This plate carries a servo motor on top and its brake below, and slides to tension a belt. Datum: motor axis; x points toward the driven pulley, z up from the frame's pads.

- Pads: M4 threads at x ±20, y ±45 mm; travel ±2 mm along x
- Motor: Ø50 mm pilot, 3 mm long; four M4 on Ø70 mm at 45°
- Brake: three M4 on Ø59 mm at 60°, 180° and 300°; two Ø4 mm pins on that circle at ±120°, which must centre it on the motor's shaft
- Tension screw: M4 along x, at y 45, z 18 mm, its head behind a frame lug that ends at x −49 mm
- Belt: 1 mm below the pads' plane, pulling with up to 112 N
- Room: 57 mm to each side, 45 mm forward
- 2,000 a year

Everything here hangs on one flat sheet, so I laser-cut it from 5 mm S235, 68 x 104 mm, and bend up one tab for the tension screw. Four slots, 5 mm wide with 4 mm between centres, give the travel.

Laser edges are too rough to centre a motor and brake on one shaft. The Ø50 seat is therefore bored. One pin has a reamed 4.02 mm hole, the other a 4.02 x 5 mm slot that points at the first, so small errors in pin spacing do not jam.

The tab is 14 mm wide and threaded M4. Its bend starts 2 mm outside the plate's edge, so it needs no relief cuts. With 112 N at 15.5 mm above the sheet's middle, it sees 1,740 / 58 = 30 MPa. Nothing projects downward, where the belt runs. The plate is zinc plated, with the fits masked.

CAD program (CadQuery, mm):

```python
"""J3 plate."""

import math
import cadquery as cq

LEAD_IN = 0.5
PLATE = 5


def polar(r, angles, at=(0, 0)):
    return [(at[0] + r * math.cos(math.radians(a)), at[1] + r * math.sin(math.radians(a))) for a in angles]


SERVO_PILOT, SERVO_BOLTS = 50, 70
SCREW = 4
POST_Z = 294
SLOT_TRAVEL = 4
J3_PLATE = (68, 104)
TAB_Y = 45
TAB_W = 14
TAB_H = 25
TAB_NECK = 2
TENSION_Z = 312
BRAKE_BOLTS = 59
BRAKE_DOWELS = polar(BRAKE_BOLTS / 2, (120, -120))
BRAKE_DOWEL_FIT, BRAKE_SLOT_L = 4.02, 5  # the brake's dowels slide into a hole and a slot

TAB_ROOT = -J3_PLATE[0] / 2 - TAB_NECK
tab_x = TAB_ROOT - 2 * PLATE  # outer face of the tab

# The plate, with a lead-in at the upper mouth of its bore
plate = (
    cq.Workplane("XY")
    .rect(*J3_PLATE)
    .extrude(PLATE)
    .edges("|Z")
    .fillet(4)
    .faces(">Z")
    .workplane(origin=(0, 0, PLATE))
    .hole(SERVO_PILOT)
    .faces(">Z")
    .edges(cq.selectors.RadiusNthSelector(-1))
    .chamfer(LEAD_IN)
)

# Belt slots, motor bolts, brake screws and brake dowels
plate = (
    plate.faces(">Z")
    .workplane(origin=(0, 0, PLATE))
    .rarray(40, 90, 2, 2)
    .slot2D(SLOT_TRAVEL + PLATE, PLATE)
    .cutBlind(-PLATE)
    .faces(">Z")
    .workplane(origin=(0, 0, PLATE))
    .polarArray(SERVO_BOLTS / 2, 45, 360, 4)
    .hole(SCREW)
    .faces(">Z")
    .workplane(origin=(0, 0, PLATE))
    .polarArray(BRAKE_BOLTS / 2, 60, 360, 3)
    .hole(SCREW)
    # with the bored seat of the motor, the dowels centre the brake on its shaft
    .faces(">Z")
    .workplane(origin=(0, 0, PLATE))
    .pushPoints(BRAKE_DOWELS[:1])
    .hole(BRAKE_DOWEL_FIT)
    # the second dowel's hole, drawn out along the line to the first
    .faces(">Z")
    .workplane(origin=(0, 0, PLATE))
    .pushPoints(BRAKE_DOWELS[1:])
    .slot2D(BRAKE_SLOT_L, BRAKE_DOWEL_FIT, 90)
    .cutBlind(-PLATE)
)

# The tab, bent up square with an inside radius of the sheet's thickness
tab = (
    cq.Workplane("XZ", origin=(0, TAB_Y, 0))
    .moveTo(TAB_ROOT + 7, 0)
    .lineTo(TAB_ROOT, 0)
    .tangentArcPoint((tab_x, 2 * PLATE), relative=False)
    .lineTo(tab_x, TAB_H)
    .lineTo(tab_x + PLATE, TAB_H)
    .lineTo(tab_x + PLATE, 2 * PLATE)
    .tangentArcPoint((TAB_ROOT, PLATE), relative=False)
    .lineTo(TAB_ROOT + 7, PLATE)
    .close()
    .extrude(TAB_W / 2, both=True)
)
tension_hole = (
    cq.Workplane("YZ", origin=(tab_x, TAB_Y, TENSION_Z - POST_Z))
    .circle(SCREW / 2)
    .extrude(PLATE)
)

result = plate.union(tab.cut(tension_hole))
```
